Technicians set air pressure at two regulators behind the front panels, and each needs a knob: 200 a year. All depths are measured inward from the panel's outer face, and heights from the knob's axis.

The regulator's stem is plain round brass, 8 mm in diameter, and ends at a depth of 6.5 mm. The regulator's body starts at 26 mm. The panel is 2 mm thick and has a 68 mm hole round the axis, with a notch on one side where a fingertip reaches in and turns the knob by its rim. The knob should fill that hole, and stand no more than 2 mm proud, so that a sleeve or a rack doesn't catch it. Behind the panel, at a depth of 2 mm, is the face of a beam that comes down to 27 mm above the axis. The front is wiped with 70% ethanol.

The knob is also the cover of its hole, so it is a wide, thin disc on a slim hub. The disc is 66 mm across, 1 mm clear of the hole all round. A fingertip at its 33 mm radius gets nearly three times the torque that it would at the 12 mm radius of the hub.

The beam overlaps the top 6 mm of the disc, which limits its thickness. At 3 mm, and standing 1.5 mm proud, its back clears the beam by 0.5 mm.

The hub is 24 mm in diameter and brings the whole knob to 18 mm, which leaves 9.5 mm to the regulator. Its 8 mm bore takes 10 mm of stem. The wall round the bore is 8 mm thick, so an M4 × 8 set screw grips the plain stem without sticking out.

I turn it from white acetal rod, which stands ethanol. At 200 a year a mould isn't worth its cost.

CAD program (CadQuery, mm):

```python
"""Regulator knob. z = 0 is its front face, 1.5 mm proud of the panel's outer face, and z runs inward."""

import cadquery as cq

KNOB_D = 66
KNOB_L = 18
KNOB_HUB = 24
KNOB_T = 3
STEM_D = 8
STEM_IN = 10

knob = (
    cq.Workplane("XY")
    .circle(KNOB_D / 2)
    .extrude(KNOB_T)
    .faces(">Z")
    .workplane()
    .circle(KNOB_HUB / 2)
    .extrude(KNOB_L - KNOB_T)
    .faces(">Z")
    .workplane()
    .hole(STEM_D, STEM_IN)
)

screw_hole = (
    cq.Workplane("YZ")
    .center(0, KNOB_L - STEM_IN / 2)
    .circle(4 / 2)
    .extrude(KNOB_HUB)
)

result = knob.cut(screw_hole)
```
